A prosthetic hand's thumb is swung by hand between two positions 68° apart. This bracket carries it. Datum: the upright swing axis at the height of the thumb's pivot, mm.

- Swing pin 3 across; free height from −10.1 to 4.1.
- Thumb pivot: horizontal 3 mm pin, 12 outward. The thumb's legs stand 10.5 apart.
- Drive nut: 4.95 across, parallel to the pivot, sliding 12 to 13.9 from it on a line 22° below the outward horizontal. Its 3 mm screw passes through the middle.
- On the same line, 4.5 from the pivot, a fixed 2 mm pin holds a link 2 thick.
- Ball plunger M6 × 14, upright, 14 from the swing axis, 10° off the inward direction, nose at −10. Beside it, a 3 × 1 magnet at radius 8.5.
- A lead clamp with an M1.6 screw on one flank.

The nut presses with up to 290 N. The bracket must also stop the swing against the palm frame. 500 a year.

Swing pin, pivot and nut slot must stay true to each other under 290 N, so I mill them in one piece of 7075. At 500 a year that needs no tool.

The body is 10 mm wide, 0.25 mm clear of each thumb leg, and 14 mm high, with 0.1 mm above and below. A gap of 4.4 mm from the outer end passes screw and link and leaves two cheeks of 2.8 mm. The nut's slot is 5 mm wide and points at the pivot. The round nut meets the slot's flat side along a line, with 290 / (2 × 2.8) = 52 N/mm. For bronze on aluminium (49 GPa combined) the peak pressure is √(52 × 49 000 / (π × 2.475)) = 570 MPa. 7075 bears about 1.67 × 500 = 835 MPa there before it dents, but the nut slides on that line, so the slot must be greased. Beyond the slot's end 1.7 mm of metal remains.

Pivot and swing holes are reamed to 3.04 mm to turn freely; the link's pin is pressed into 1.98 mm.

An arm with a 6 mm neck ends in a boss 9.2 mm across. It holds the plunger in 11 mm of height, and its round flank is also the stop at both ends of the swing.

CAD program (FreeCAD, mm):

```python
"""Thumb bracket. Its origin lies on the swing axis, at the height of the thumb's pivot."""

import math
import FreeCAD as App
import Part
from FreeCAD import Vector

PIN_D = 2
PRESS = 0.02
PIVOT_OUT = 12
PIVOT_D = 3
SLOT_ANGLE = 22
SLOT_R = (11.9, 14)
BRACKET_Z, BRACKET_W, BRACKET_GAP = (-10, 4), 10, 4.4
DETENT_R, DETENT_ANGLE, DETENT_BOSS_R, DETENT_NECK, DETENT_STEP = 14, 10, 4.6, 3, 3
MAGNET_R = 8.5  # in one of the two swing positions the magnet lies under a Hall switch on the palm frame
THUMB_NUT_D = 5
CLAMP_SCREW_L = 5
BRACKET_CLAMP = (-4, -3.3)
THUMB_LINK_R = 4.5
PLUNGER = (6, 14, 3.5, 1)  # thread, length, ball, stroke


def polar(r, angle, about=(0, 0)):
    return about[0] + r * math.cos(math.radians(angle)), about[1] + r * math.sin(math.radians(angle))


def turned(point, angle):
    return polar(math.hypot(*point), math.degrees(math.atan2(point[1], point[0])) + angle)


def chain(bends):
    """A face bounded by arcs (start, middle, end) and the straight lines between them."""
    edges = []
    for (a, m, b), following in zip(bends, bends[1:] + bends[:1]):
        if (a - b).Length > 1e-5:
            edges.append(Part.Arc(a, m, b).toShape())
        if (b - following[0]).Length > 1e-5:
            edges.append(Part.LineSegment(b, following[0]).toShape())
    return Part.Face(Part.Wire(edges))


def belt(*circles):
    """The face inside a belt that runs anticlockwise round circles (u, v, r); it passes inside those with a negative r."""
    ways = [math.atan2(b[1] - a[1], b[0] - a[0]) - math.asin((b[2] - a[2]) / math.dist(a[:2], b[:2])) for a, b in zip(circles, circles[1:] + circles[:1])]
    bends = []
    for k, (u, v, r) in enumerate(circles):
        wrap = (ways[k] - ways[k - 1]) % math.tau if r > 0 else -((ways[k - 1] - ways[k]) % math.tau)
        if r and abs(wrap) > 5:  # the belt runs past this one
            return belt(*circles[:k], *circles[k + 1:])
        bends.append(tuple(Vector(u + r * math.sin(ways[k - 1] + f * wrap), v - r * math.cos(ways[k - 1] + f * wrap), 0) for f in (0, 0.5, 1)))
    return chain(bends)


def span(u0, u1, v0, v1, r=0):
    return belt((u0 + r, v0 + r, r), (u1 - r, v0 + r, r), (u1 - r, v1 - r, r), (u0 + r, v1 - r, r))


def side_slab(face, half):
    """A side view (x, z), drawn in XY, as a solid that reaches half to each side of y = 0."""
    slab = face.translated(Vector(0, 0, -half)).extrude(Vector(0, 0, 2 * half))
    return slab.rotated(Vector(0, 0, 0), Vector(1, 0, 0), 90)


def hole(at, along, d, depth, tap=0, tap_depth=0, ream=0, ream_depth=0, countersink=0, flat=False):
    return dict(at=Vector(*at), along=Vector(*along), d=d, depth=depth, tap=tap, tap_depth=tap_depth or depth, ream=ream, ream_depth=ream_depth or depth, countersink=countersink, flat=flat)


def bored(h):
    """What a hole takes away: mouth, thread or reamed size, drill and its point."""
    r, wide = h["d"] / 2, (h["tap"] or h["ream"] or h["d"]) / 2
    mouth = max(h["countersink"] / 2, wide)
    full = h["tap_depth"] if h["tap"] else h["ream_depth"]
    steps = [(0, 0), (mouth, 0), (wide, mouth - wide), (wide, full), (r, full), (r, h["depth"]), (0, h["depth"] + (0 if h["flat"] else 0.6 * r))]
    steps = [p for k, p in enumerate(steps) if p not in steps[:k]]
    profile = Part.Face(Part.makePolygon([Vector(x, 0, z) for x, z in steps + steps[:1]]))
    solid = profile.revolve(Vector(0, 0, 0), Vector(0, 0, 1), 360)
    solid.Placement = App.Placement(h["at"], App.Rotation(Vector(0, 0, 1), h["along"]))
    return solid


def across(point, d, width, **more):
    """A hole along y through the point (x, z) of a side view."""
    return hole((point[0], -width / 2, point[1]), (0, 1, 0), d, width + 0.5, **more)


def pin_hole(point, size, width):
    return across(point, round(size - 0.16, 1), width, ream=size, countersink=size + 0.3)


def clamp_hole(at, along):
    return hole(at, along, 1.25, CLAMP_SCREW_L + 0.5, tap=1.6, tap_depth=CLAMP_SCREW_L - 0.5)


def on_slot(r):
    """A point (x, z) of the bracket, so far from the pivot along the nut's slot."""
    return polar(r, 180 + SLOT_ANGLE, (-PIVOT_OUT, 0))


def bracket_holes():
    bottom, top = BRACKET_Z
    return {"top": [hole((*polar(DETENT_R, DETENT_ANGLE), top), (0, 0, -1), PLUNGER[0] - 1, top - bottom + 1, tap=PLUNGER[0], tap_depth=top - bottom - DETENT_STEP + 2),
                    hole((*polar(MAGNET_R, DETENT_ANGLE), top), (0, 0, -1), 3.05, 1.1, flat=True)],
            "bottom": [hole((0, 0, bottom), (0, 0, 1), 2.9, top - bottom + 0.5, ream=3.04, countersink=3.6)],
            "side": [pin_hole((-PIVOT_OUT, 0), PIVOT_D + 0.04, BRACKET_W), pin_hole(on_slot(THUMB_LINK_R), PIN_D - PRESS, BRACKET_W),
                     clamp_hole((BRACKET_CLAMP[0], BRACKET_W / 2, BRACKET_CLAMP[1]), (0, -1, 0))]}


(bottom, top), r = BRACKET_Z, BRACKET_W / 2
waist = lambda side: (*turned((DETENT_R / 2, side * (DETENT_NECK + 3.2)), DETENT_ANGLE), -3.2)

bracket = side_slab(belt((r + 1, bottom, 0), (r + 1, top, 0), (-PIVOT_OUT, 0, top), (*on_slot(SLOT_R[1]), 4.2), (-PIVOT_OUT - 6, bottom, 0)), BRACKET_W)
plan = belt((-35, -r, 0), (0, 0, r), (-35, r, 0))
gap = span(-40, 1.4 - PIVOT_OUT, -BRACKET_GAP / 2, BRACKET_GAP / 2, 2.1)
bracket = bracket.common(plan.translated(Vector(0, 0, -20)).extrude(Vector(0, 0, 40)))
bracket = bracket.cut(gap.translated(Vector(0, 0, -20)).extrude(Vector(0, 0, 40)))

# the arm: its boss holds the plunger and meets the palm frame at both ends of the swing
arm = belt((0, 0, r), waist(-1), (*polar(DETENT_R, DETENT_ANGLE), DETENT_BOSS_R), waist(1))
arm = arm.translated(Vector(0, 0, bottom + DETENT_STEP)).extrude(Vector(0, 0, top - bottom - DETENT_STEP))
bracket = bracket.fuse(arm).removeSplitter()

bracket = bracket.cut(side_slab(belt(*[(*on_slot(d), THUMB_NUT_D / 2) for d in SLOT_R]), BRACKET_W))
for group in bracket_holes().values():
    for h in group:
        bracket = bracket.cut(bored(h))

result = bracket.removeSplitter()
Part.show(result)
```
